A welding robot keeps its axis positions with a battery in the base. This part closes the service opening and carries the battery and its circuit board on the inside.

Positions are from the opening's centre, across and up.
- Opening: 72 × 72 mm, in a flat 4 mm panel.
- Panel threads: M4 at (±42, ±38).
- Board: on two M3 standoffs at (±25, +17).
- Battery holder: 45 g, with M3 threads at (±29, −19).
- Neighbouring screw heads and connectors leave ±54 mm across and ±52 mm up and down.
- Battery and board must come out together, using only a hex key.
- Dust and weld spatter reach the outside.
- 1,500 a year.

The part has to cover a hole and hold about 50 g, so strength decides nothing. A flat blank of 2 mm DC01 steel does both jobs. It is laser-cut, needs no bends and is powder-coated against the workshop air.

I make it 98 × 90 mm. That overlaps the opening by 13 mm at the sides and 9 mm above and below, enough to close it and to take the M4 screws 7 mm from the edges. It also stays inside the space between the neighbouring screws. Metal on metal would let fine dust creep in, so the rim carries a bead of liquid gasket, laid inside the four panel screws and left to cure before the plate is first fitted. Once cured it seals by pressure without sticking to the panel, so the hex key alone still frees the plate. The corners have a 6 mm radius because the plate is handled at every battery change.

Four 4.5 mm holes take the panel screws. Four of 3.4 mm take M3 screws from outside into the standoffs and the battery holder. Everything therefore hangs on this one plate and comes out with it.

CAD program (CadQuery, mm):

```python
"""Battery plate. x runs across and y up, from the base's middle and underside: the opening's centre is at (63, 69). The face on the panel is z = 0."""

import cadquery as cq

SHEET = 2
CLEAR = {3: 3.4, 4: 4.5, 5: 5.5, 6: 6.6, 8: 9, 10: 11, 12: 13.5}


def oblong(u0, u1, v0, v1, radius, thick=SHEET):
    """A flat piece on z = 0 with round corners."""
    return (
        cq.Workplane("XY")
        .center((u0 + u1) / 2, (v0 + v1) / 2)
        .rect(u1 - u0, v1 - v0)
        .extrude(thick)
        .edges("|Z")
        .fillet(radius)
    )


HATCH = oblong(14, 112, 24, 114, 6)
HATCH_HOLES = [(y, z) for y in (21, 105) for z in (31, 107)]
BOARD_AT = (63, 86)
BOARD_HOLES = [(-25, 0), (25, 0)]
BATTERY_AT, BATTERY_HOLES = (63, 50), [(-29, 0), (29, 0)]

studs = [(at[0] + y, at[1] + z) for at, holes in ((BOARD_AT, BOARD_HOLES), (BATTERY_AT, BATTERY_HOLES)) for y, z in holes]

result = (
    HATCH.faces(">Z")
    .workplane(origin=(0, 0, SHEET))
    .pushPoints(HATCH_HOLES)
    .hole(CLEAR[4])
    .pushPoints(studs)
    .hole(CLEAR[3])
)
```
